In a small toy, a horizontal gear train has to turn a vertical crank through a slipping clutch. The gear wanted here makes the right-angle turn and carries one half of the clutch. 100,000 a year.

Heights are from the collar it stands on.

- Shaft: 2.5 mm steel, with a 5 mm collar at z = 0. Gear and shaft turn together until the clutch slips.
- Driving gear: 20 teeth, module 0.5, 20 degrees. Its axis crosses the shaft's at z = 7.25, and its teeth lie 8.4 to 11.7 mm from the shaft.
- The gear must turn at half the driver's speed, 125 rpm.
- Clutch ring: 12 mm outside, 5.3 mm bore, lower face at z = 1.6, pressed down with about 5 N. It has four radial grooves, 0.7 mm deep, with 30 degree flanks.
- The crank's shank ends at z = 4.7. Two fingers of the crank, 4.1 to 5.9 mm from the axis, key the clutch ring and reach down to z = 2.6.
- Free radius: 12 mm.
- Torque: up to 45 N mm when the clutch runs dry.

Half speed from a 20-tooth driver means 40 teeth. They stand on the face of a 22.2 mm disc, 1.6 mm thick, between radii of 9.6 and 10.8 mm, well inside the driver's width. Their flanks follow the driver's involute at each radius and lean more toward the rim; a straight tooth would touch at one edge only.

45 N mm at 10.2 mm is 4.4 N. On a tooth 1.1 mm high and 1.25 mm thick at its root, that gives about 15 MPa, so moulded acetal is ample, and it slides well on the steel collar.

A 5 mm hub rises to z = 4.5. It centres the clutch ring and lengthens the 2.65 mm bore, which steadies the disc against the tooth force at its rim. Four ridges with 30 degree flanks are moulded into the same face, so the clutch half needs no extra piece. The gate sits in a dimple on the back, outside the collar, where its stub cannot rub.

The model, in build123d:

```python
"""Crown gear. Its underside on the collar, z = 0 in the brief, lies at z = 7 here; the idler is the driving gear."""

import math
from build123d import *

LEAD_IN = 0.3
DIMPLE = (2.4, 0.4)
CRANK_AT = (0, 36)
PIVOT_HOLE = 2.65
SHANK_D = 5
CROWN_Z, CROWN_FACE, CROWN_HUB_Z, CROWN_RADII = 7, 8.6, 11.5, (9.6, 10.2, 10.8)
RATCHET_TEETH = 4
RATCHET_H = 0.7
RATCHET_FLANK = 30
CLUTCH_D = 12
MODULE = 0.5
BACKLASH = 0.06
PRESSURE = math.radians(20)
IDLER_TEETH, CROWN_TEETH = 20, 40
GATES = {"wheel": (3.6, 0), "idler": (2.8, 0), "crown gear": (5, 0), "front wheel": (3.3, 0)}  # outside the thrust faces


def outline(steps, lift=lambda x, y: (x, y, 0)):
    """A closed wire of lines and arcs."""
    edges, at = [], steps[0]
    for step in [*steps[1:], *([] if tuple(steps[-1][-2:]) == tuple(steps[0]) else steps[:1])]:
        ends = lift(*at), lift(*step[-2:])
        edges.append(Edge.make_line(*ends) if len(step) == 2 else Edge.make_three_point_arc(ends[0], lift(*step[:2]), ends[1]))
        at = step[-2:]
    return Wire(edges)


def stud(at, d, z0, z1, draft=0.0):
    """A round of diameter d at z0, drawn to z1; a negative draft widens it."""
    plane, h = Plane((*at, z0), x_dir=(1, 0, 0), z_dir=(0, 0, z1 - z0)), abs(z1 - z0)
    return Solid.make_cone(d / 2, d / 2 - h * math.tan(math.radians(draft)), h, plane) if draft else Solid.make_cylinder(d / 2, h, plane)


def peg(at, d, z0, z1, draft=0.0):
    """A stud with a lead-in at its free end, z1."""
    shoulder = z1 - math.copysign(LEAD_IN, z1 - z0)
    return stud(at, d, z0, shoulder, draft).fuse(stud(at, d - 2 * abs(shoulder - z0) * math.tan(math.radians(draft)), shoulder, z1, 45))


def lead_in(at, d, z0, z1):
    return stud(at, d + 2 * LEAD_IN, z0, z0 + math.copysign(LEAD_IN + 0.2, z1 - z0), 45)


def bore(at, d, z0, z1, draft=0.0):
    """A hole with a lead-in at its mouth, z0."""
    return stud(at, d, z0, z1, draft).fuse(lead_in(at, d, z0, z1))


def join_on(*solids):
    add(list(solids), clean=False)


def cut_out(*solids):
    add(list(solids), mode=Mode.SUBTRACT, clean=False)


def dimple(at, z, way, d=DIMPLE[0]):
    """Where a pin gate meets the face at z, which looks along way."""
    return stud(at, d, z, z - way * DIMPLE[1], 30)


def slab(steps, z0, z1, plane=Plane.XY):
    return Solid.extrude(Face(plane * outline(steps, lambda x, y: (x, y, z0))), plane.z_dir * (z1 - z0))


def pitch_r(teeth):
    return MODULE * teeth / 2


def half_tooth(teeth, shift, r):
    """Half the angle that an involute tooth fills at radius r."""
    involute = lambda a: math.tan(a) - a
    base = pitch_r(teeth) * math.cos(PRESSURE)
    return (math.pi / 2 + 2 * shift * math.tan(PRESSURE) - BACKLASH / MODULE) / teeth + involute(PRESSURE) - involute(math.acos(min(base / r, 1)))


LAST_IDLER = (CRANK_AT[1], CROWN_FACE + 1.3 * MODULE + pitch_r(IDLER_TEETH))


def ratchet(grow=0.0):
    """Ridges with flat flanks, at 45 degrees to the crank's fingers."""
    high, low = CROWN_FACE + RATCHET_H + grow, CROWN_FACE - 0.2
    foot = 0.15 + (high - low) / math.tan(math.radians(RATCHET_FLANK))
    tooth = [(-foot, low), (foot, low), (0.15, high), (-0.15, high)]
    return [Rot(Z=360 * (k + 0.5) / RATCHET_TEETH) * slab(tooth, 2, CLUTCH_D / 2 - 0.2 + 20 * grow, Plane.YZ) for k in range(RATCHET_TEETH)]


def crown_tooth():
    """Shaped at each radius to the idler's involute: its flanks lean more toward the rim."""
    sections = []
    for r in CROWN_RADII:
        rolling = r * IDLER_TEETH / CROWN_TEETH
        lean = math.tan(math.acos(pitch_r(CROWN_TEETH) * math.cos(PRESSURE) / r))
        half = lambda z: math.pi * r / CROWN_TEETH - rolling * half_tooth(IDLER_TEETH, 0, rolling) - 1.3 * BACKLASH - (z - LAST_IDLER[1] + rolling) * lean
        low, high = CROWN_FACE - 0.1, CROWN_FACE + 2.2 * MODULE
        sections.append(Wire.make_polygon([(r, -half(low), low), (r, half(low), low), (r, half(high), high), (r, -half(high), high)]))
    return Solid.make_loft(sections, ruled=True)


with BuildPart() as crown:
    add(stud((0, 0), 2 * CROWN_RADII[-1] + 0.6, CROWN_Z, CROWN_FACE))
    join_on(*[Rot(Z=360 * k / CROWN_TEETH) * crown_tooth() for k in range(CROWN_TEETH)], peg((0, 0), SHANK_D, CROWN_FACE, CROWN_HUB_Z), *ratchet())
    cut_out(bore((0, 0), PIVOT_HOLE, CROWN_Z, CROWN_HUB_Z), dimple(GATES["crown gear"], CROWN_Z, -1))

result = crown.part
```
